At each end of a servo motor's rotor, a part like this closes the ring of magnets and offers metal that can be removed for balance. The magnets measure 50 mm across and sit on an iron sleeve of 43 mm; neighbouring poles alternate, so nothing beside them may carry flux from one to the next. The shaft seat is 20.03 mm, and the rotor turns at up to 4,500 rpm, warm. An aramid band, wound in resin over the magnets, runs 2 mm onto this part. Each motor takes two, or 4,000 a year.

A steel disc would short-circuit the flux between neighbouring magnets, so this one is aluminium. It is a plain ring, turned from bar.

The outside is 50 mm, level with the magnets, so the band lies flat across the joint. The bore is 20 mm and presses onto the 20.03 mm seat. At 80 K above room temperature aluminium outgrows the steel shaft by about 0.018 mm here. That leaves little grip, and the resin of the band helps to hold the disc.

It is 4 mm thick. The band covers half of its rim, and the open end face remains free for drilling balance holes. All edges have a 0.3 mm chamfer, which leads the bore onto the shaft and spares the fibres of the band.

The part in OpenSCAD (millimetres):

```openscad
// Balancing disc.

$fn = 96;

ROTOR_SEAT_D = 20;
MAGNET_D = 50;
BALANCE_T = 4;
BALANCE_EDGE = 0.3;

// Ring with all four edges chamfered.
module bush(outer, bore, length, edge) {
    a = bore / 2;
    b = outer / 2;
    rotate_extrude()
        polygon([
            [a + edge, 0], [b - edge, 0],
            [b, edge], [b, length - edge],
            [b - edge, length], [a + edge, length],
            [a, length - edge], [a, edge]
        ]);
}

bush(MAGNET_D, ROTOR_SEAT_D, BALANCE_T, BALANCE_EDGE);
```
